Job: stop a toy's push-button nose from being pulled out, and carry the soft peg that works its switch.

The nose's ABS shank, 4.2 mm across, slides in a guide with a 4.35 mm bore and a flat rear face 6.75 mm across. Take that face as zero and measure rearward. At rest the shank's end stands at 0.7 mm, and has a 1.4 mm pilot hole, 6 mm deep. A spring holds your part against the guide's face; a press moves it rearward by 1 mm. The peg is 3.9 mm long, 3.8 mm across where it is held, over 1.5 mm of length, and works a button whose top is at 7.5 mm. It must end 0.3 mm short of the button at rest.

A cat may pull with 50 N. Leads and plugs leave a space 10 mm across. It goes on from the rear, after the shank is in its guide. We need 100,000 a year.

The pilot hole suggests a 1.7 x 6 tapping screw, driven from the rear. I make the cap a small ABS moulding, 6.2 mm across and 4.8 mm long. A recess 0.7 mm deep fits over the shank's end and centres the cap, while its rim bears on the guide.

The rim has about 11 mm2, so 50 N presses it with 4.4 MPa. The screw's head pulls on a 1.2 mm floor; the shear round the 3.2 mm head is 50/(π x 3.2 x 1.2) = 4.1 MPa. Both are low for ABS.

One well does two jobs. At 3.6 mm it passes the screw's head and then grips the peg, which is 0.2 mm larger and seats on that head. The mould parts at the face that meets the guide, and the outside and the well both taper so that the cavity can leave to the rear.

The model, in CadQuery:

```python
"""Plunger cap. X runs toward the nose; the guide's rear face, the brief's zero, lies at X = 26.5, and rearward is -X."""

import math
import cadquery as cq

DRAFT = 0.6
SLOPE = math.tan(math.radians(DRAFT))
LEAD_IN = 0.3  # chamfer at the mouths of bores and pockets
CLEAR_D = 2.0
WELL_D = 3.6
SEAT = 1.2
SHANK_D = 4.2
GUIDE_X = 26.5
CAP_D, CAP_L, CAP_RECESS = 6.2, 4.8, 0.7  # screwed to the shank behind the guide, it takes a pull on the nose

SHANK_END = GUIDE_X - CAP_RECESS
CAP_SEAT, CAP_X = SHANK_END - SEAT, GUIDE_X - CAP_L


def make_plunger_cap():
    recess_r = (SHANK_D + 0.1) / 2
    section = [  # (X, radius)
        (CAP_X, CAP_D / 2 - SLOPE * CAP_L),
        (GUIDE_X, CAP_D / 2),
        (GUIDE_X, recess_r + LEAD_IN),
        (GUIDE_X - LEAD_IN, recess_r),
        (SHANK_END, recess_r),
        (SHANK_END, CLEAR_D / 2 - SLOPE * SEAT),
        (CAP_SEAT, CLEAR_D / 2),
        (CAP_SEAT, WELL_D / 2 - SLOPE * (CAP_SEAT - CAP_X)),
        (CAP_X + LEAD_IN, WELL_D / 2),
        (CAP_X, WELL_D / 2 + LEAD_IN),
    ]
    return cq.Workplane("XY").polyline(section).close().revolve(360, (0, 0, 0), (1, 0, 0))


result = make_plunger_cap()
```
